The card skin of our round robot doesn't quite meet at the back. Please design the piece that joins its two ends and makes the ring carry round.

The skin is 0.5 mm thick, with an outside radius of 105 mm and a height of 62 mm. Its ends stand 7 degrees each side of the rear centre line, measured at the robot's axis. The deck's edge backs the skin from inside, so only the outside is free. The robot as a whole must stay inside a 240 mm circle.

The joint sees the skin's own spring and light brushes along walls, indoors. One is needed a year.

The joint has to pass a light pull from one end of the skin to the other without a step that catches on walls. The same 0.5 mm white card does it, cut as a plain rectangle and rolled to a 105 mm inside radius, so that it lies flat on the skin.

It spans 28 degrees. The gap takes 14, which leaves 7 degrees on each end: 105 x 0.122 = 12.8 mm of lap over the full height, ample for a glue joint in card.

It is 62 mm high, like the skin, so both edges run through. Lying outside, it adds only 0.5 mm to the radius, far inside the permitted circle.

The part in CadQuery (millimetres):

```python
"""Seam strip. It is glued over the band's two ends, and closes the ring."""

import math

import cadquery as cq

CARD_T = 0.5
BAND_D, BAND_H = 210, 62
BAND_R = BAND_D / 2
SEAM_ARC = 28


def radial(angle):
    """The upright plane through the robot's axis at that angle from the front (180 is the rear); its x runs outward."""
    a = math.radians(angle)
    return cq.Plane(
        origin=(0, 0, 0),
        xDir=(math.sin(a), -math.cos(a), 0),
        normal=(-math.cos(a), -math.sin(a), 0),
    )


inside = BAND_R
middle = 180
arc = SEAM_ARC
height = BAND_H

result = (
    cq.Workplane(radial(middle - arc / 2))
    .moveTo(inside, 0)
    .rect(CARD_T, height, centered=False)
    .revolve(arc, (0, 0, 0), (0, 1, 0))
)
```
